- Holds a battery down on a mobile robot's floor plate and carries the computer above it.
- Datum: the middle of the battery's underside, which lies on the plate; x along the battery, mm.
- Battery: 200 by 90 by 70 high, 2.6 kg. A foam pad, 180 by 70 by 4, goes on top and should be squeezed to 3.
- Floor plate: M4 studs at x ±114, y ±14.
- Computer: 140 by 106, 0.75 kg, with M4 fixings at x ±77, y ±34. It needs about 8 mm of air beneath it.
- Castor nuts, 11 across and 4 high, stand on the plate at x ±115, with centres at y −36 and 44.
- Load: the robot may lie on its side in a van. With jolts of 3 g, battery and computer pull with about 100 N.
- Dry bay. 300 a year.

Two jobs share one place, so one piece does both: a strap that widens into a shelf. It is 1.5 mm DC01 steel, laser-cut, bent and zinc plated.

The legs are 50 wide, which fits between the castor nuts with 5.5 mm to spare on the tight side. They pass the battery's ends with 0.5 mm of play, and the feet drop over the four studs through 5 mm holes. The underside of the top is 73 above the plate: 70 for the battery and 3 for the squeezed pad.

A 50 mm strip couldn't reach the computer's fixings at y ±34. Along 180 mm of its length the top is therefore 94 wide over its skirts, which turn down 20 mm along both sides. They keep the battery from sliding sideways, and stiffen the shelf under the computer. Four 7.1 mm holes take press-in M4 standoffs, 10 long, which leave 8.5 mm of air.

The part in FreeCAD (millimetres):

```python
"""Battery strap."""

import math

import FreeCAD as App
import Part
from FreeCAD import Vector


def pairs(xs, y):
    """A left and a right point at each x."""
    return [(x, side * y) for x in xs for side in (-1, 1)]


THIN = 1.5
CLEAR = {3: 3.4, 4: 4.5, 5: 5.5, 6: 6.6}  # ISO 273 clearance holes
BIG_STANDOFF_D = 7.1
BATTERY = (200, 90, 70)
PAD, PAD_SQUEEZED = (180, 70, 4), 3
STRAP_W, STRAP_FOOT, STRAP_SKIRT = 50, 22, 20
STRAP_HOLES = pairs((-114, 114), 14)
STRAP_UNDER = BATTERY[2] + PAD_SQUEEZED
COMPUTER_EARS = pairs((-34, 34), 77)


def at(z, points):
    return [(x, y, z) for x, y in points]


def pierce(shape, d, points, reach=5):
    """Holes through the wall on which the points lie."""
    return shape.cut([Part.makeCylinder(d / 2, 2 * reach, Vector(x, y, z - reach)) for x, y, z in points])


def outline(corners):
    """Closed face through (point, radius) corners; the rounded ones are right angles."""
    points = [p for p, _ in corners]
    edges, starts, ends = [], [], []
    for k, (p, r) in enumerate(corners):
        a = (points[k - 1] - p).normalize()
        b = (points[(k + 1) % len(points)] - p).normalize()
        starts.append(p + a * r)
        ends.append(p + b * r)
        if r:
            middle = p + (a + b) * (r * (1 - math.sqrt(0.5)))
            edges.append(Part.Arc(starts[k], middle, ends[k]).toShape())
        else:
            edges.append(None)
    loop = []
    for k, arc in enumerate(edges):
        loop.append(Part.LineSegment(ends[k - 1], starts[k]).toShape())
        if arc:
            loop.append(arc)
    return Part.Face(Part.Wire(loop))


def strip(points, t, width, normal):
    """A strip bent at right angles, with inside radii of t: the points run along one face, the metal lies to their left as seen against the normal."""
    face = [Vector(*p) for p in points]
    ways = [(b - a).normalize() for a, b in zip(face, face[1:])]
    lefts = [normal.cross(w) for w in ways]
    back = [p + (m + n) * (t / (1 + m.dot(n))) for p, m, n in zip(face, lefts[:1] + lefts, lefts + lefts[-1:])]
    face_corners, back_corners = [(face[0], 0)], [(back[0], 0)]
    for k in range(1, len(face) - 1):
        left_turn = ways[k - 1].cross(ways[k]).dot(normal) > 0
        face_corners.append((face[k], 2 * t if left_turn else t))
        back_corners.append((back[k], t if left_turn else 2 * t))
    face_corners.append((face[-1], 0))
    back_corners.append((back[-1], 0))
    section = outline(face_corners + back_corners[::-1])
    section.translate(normal * (-width / 2))
    return section.extrude(normal * width)


half, high = BATTERY[0] / 2 + 0.5 + THIN, STRAP_UNDER + THIN
tip, side_y, skirt_l = half + STRAP_FOOT, BATTERY[1] / 2 + 0.5 + THIN, PAD[0]
section = [(tip, 0, THIN), (half, 0, THIN), (half, 0, high), (-half, 0, high), (-half, 0, THIN), (-tip, 0, THIN)]
strap = strip(section, THIN, STRAP_W, Vector(0, -1, 0))

# top plate with a skirt down each side
low = high - STRAP_SKIRT
section = [(0, side_y, low), (0, side_y, high), (0, -side_y, high), (0, -side_y, low)]
strap = strap.fuse(strip(section, THIN, skirt_l, Vector(1, 0, 0))).removeSplitter()

strap = pierce(strap, CLEAR[4] + 0.5, at(0, STRAP_HOLES))
strap = pierce(strap, BIG_STANDOFF_D, [(y, x, high) for x, y in COMPUTER_EARS])

result = strap
Part.show(result)
```
